On the back of a toy drone, one button turns it on. The switch sits on a circuit board deep inside, and this part carries the finger's push down to it. Heights are from the roof's surface at the button's axis.

- The roof has a round guide: 8.84 mm bore at the top, widening evenly to 8.98 mm at its lower end, 7.5 mm down. Below that end the space is open.
- The switch's stem is 2 mm across. Its top is 19.2 mm down, it travels 0.25 mm under a push of 1.6 N, and it springs back by itself.
- The button goes in from above, after the body has been closed, and must then stay in when the drone is turned over.
- It should lie level with the roof and never jam when pressed off centre.
- Yearly need: 300,000.

Nobody can reach inside once the body is closed, so the key has to lock itself in. I mould it in ABS, which is springy enough for a snap.

An 8.6 mm cap carries a skirt that follows the guide's taper with 0.12 mm of play a side. The long skirt keeps the key upright when it is pressed at its edge. Two slits across the skirt free a leg at front and rear, 3 mm wide at its root. The barbs on these legs stand out 0.4 mm past the bore at the guide's lower end and spring out under it.

Going in, each leg bends by 0.47 mm over about 6.9 mm. It is cut from a round skirt, so its section is arched: at the root the outer face lies 0.62 mm from the neutral line and the inner corners 0.77 mm. Reckoned as an even beam, the outer face stretches by 3 x 0.62 x 0.47 / 6.9² = 1.8 % and the corners are squeezed by 3 x 0.77 x 0.47 / 6.9² = 2.3 %. The leg narrows toward its tip, which eases both a little. ABS stands that once, but with little to spare.

The barbs sit 0.2 mm below the guide, so the key can't hold the switch down. A central plunger, 2.4 mm across at its tip, reaches the stem.

The part in CadQuery (millimetres):

```python
"""Power key. It is pushed in from above, until the barbs of its two legs spring out under the sleeve."""

import math
import cadquery as cq

WALL = 1.0
THIN = 0.95
DRAFT = 0.6
SHUT_OFF = 3
KEY_D = 8.6
KEY_TOP = 48.5
KEY_PLAY = 0.12
KEY_SLEEVE_Z = 41
KEY_LEG_WIDE = 3
KEY_BARB = 0.4
KEY_BARB_HIGH = 1.2
PLUNGER_D = 2.4
KEY_FLOAT = 0.2
BOARD_THICK = 0.8
FLIGHT_BOARD_Z = 26
SWITCH_HIGH = 2.5
FLIGHT_TOP = FLIGHT_BOARD_Z + BOARD_THICK
KEY_CATCH = KEY_SLEEVE_Z - KEY_FLOAT - KEY_TOP


def tan(degrees):
    return math.tan(math.radians(degrees))


def turned(profile):
    """A profile of (radius, z), revolved."""
    return cq.Workplane("XZ").polyline(profile).close().revolve(360, (0, 0, 0), (0, 1, 0))


def key_bore(z):
    """The sleeve's bore has the key's own draft."""
    return KEY_D + 2 * KEY_PLAY + 2 * (KEY_TOP - WALL - z) * tan(DRAFT)


def key_slits():
    """They free the key's two legs from its skirt."""
    x0, x1 = KEY_LEG_WIDE / 2, KEY_LEG_WIDE / 2 + WALL
    end = KEY_CATCH - KEY_BARB_HIGH - 1
    spread = (-WALL - end) * tan(SHUT_OFF)
    return (
        cq.Workplane("XZ")
        .polyline([(x0, -WALL), (x1, -WALL), (x1 + spread, end), (x0 - spread, end)])
        .close()
        .extrude(KEY_D, both=True)
        .mirror("YZ", union=True)
    )


key, foot, tip = KEY_D / 2, KEY_CATCH - KEY_BARB_HIGH, FLIGHT_TOP + SWITCH_HIGH - KEY_TOP
skirt = key_bore(KEY_TOP + foot) / 2 - KEY_PLAY
barb = key_bore(KEY_SLEEVE_Z) / 2 + KEY_BARB
plunger = PLUNGER_D / 2

# cap, skirt and plunger
body = turned([
    (0, 0), (key - 0.35, 0), (key, -0.3), (key, -WALL), (skirt, foot),
    (skirt - THIN + 0.05, foot), (key - THIN - 0.07, -WALL),
    (plunger + (-WALL - tip) * tan(DRAFT), -WALL), (plunger, tip), (0, tip),
])

# barbs, as wide as the legs
ring = turned([(key - 0.3, KEY_CATCH), (barb, KEY_CATCH), (barb, KEY_CATCH - 0.3), (skirt - 0.05, foot), (key - 0.3, foot)])
legs = cq.Workplane("XY").rect(KEY_LEG_WIDE, 2 * KEY_D).extrude(tip)
body = body.union(ring.intersect(legs))

# slits, which stop short of the middle
core = cq.Workplane("XY").circle((KEY_D - 3 * THIN) / 2).extrude(tip)
result = body.cut(key_slits().cut(core))
```
